- Seat for one motor driver in the narrow side bay of a cart; the driver gives off part of its heat through its base.
- Datum: x rearward from the drive axle, y outward from the centre line, z from the ground.
- Driver: 0.55 kg, base 166 x 70 mm and 3 mm thick, centred at x -340, y 177. Four M4 screws, 8 mm long, on 154 x 40.
- Bay: spine plate's outer face at y 137, bulkhead's face at x -468.
- A wheel carrier is raised past the bay from below. Its inner edge is at y 219, and its 35 mm pivot tube is centred at x -225.
- Frame's lower edges at z 20.
- Fitters reach in from below. Dry hall.
- Yearly need: 1,200.

The driver wants a flat metal seat, and the rising wheel carrier limits how large it can be. I stop the plate at y 214 and x -247.5, which leaves 5 mm to the carrier's edge and 5 mm to the pivot tube. The result is 220.5 x 77 mm, still larger than the driver's base all round.

It is 4 mm S355, welded to spine plate and bulkhead, so heat can pass on into the frame. The screws have 5 mm left below the driver's base: 4 mm sits in thread and 1 mm shows underneath. With the floor's underside at z 21 they end level with the frame.

The plate is laser-cut, then tumbled, because hands meet its free edges. The corners are cut off by 6 mm to clear the welds.

The part in CadQuery (millimetres):

```python
"""Side floor. Ends short of the pivot tube, which rises into place from below.

x and y count as in the brief; z = 0 is the plate's underside, 21 mm above the ground.
"""

import cadquery as cq

DECK_T = 3
MID_X = 7                                   # middle of the body, behind the axle
END_EDGE = 471
END_T = 2
SPINE_HALF = 141
FLOOR_T = 4
COVER_PLAY = 1                              # a side, between frame and covers, for both coats and the welds' pull
SPINE_OUT = SPINE_HALF - DECK_T - COVER_PLAY
END_WALL_IN = END_EDGE + 2 * END_T
FRONT_X = MID_X - END_WALL_IN
CASTER_Y = 241
PIVOT_X = -225
PIVOT_TUBE_D = 35
PAD_TONGUE = 44
ROCKER_PLAY = 5
SIDE_FLOOR_OUT = CASTER_Y - PAD_TONGUE / 2 - ROCKER_PLAY
SIDE_FLOOR_END = PIVOT_X - PIVOT_TUBE_D / 2 - ROCKER_PLAY
DRIVER_AT = (-340, 177)
DRIVER_HOLES = (154, 40)

x = (FRONT_X, SIDE_FLOOR_END)
y = (SPINE_OUT, SIDE_FLOOR_OUT)

plate = (
    cq.Workplane("XY")
    .center(sum(x) / 2, sum(y) / 2)
    .rect(x[1] - x[0], y[1] - y[0])
    .extrude(FLOOR_T)
    .edges("|Z")
    .chamfer(6)
)

threads = (
    cq.Workplane("XY", origin=(*DRIVER_AT, 0))
    .rarray(*DRIVER_HOLES, 2, 2)
    .circle(4 / 2)
    .extrude(FLOOR_T)
)

result = plate.cut(threads)
```
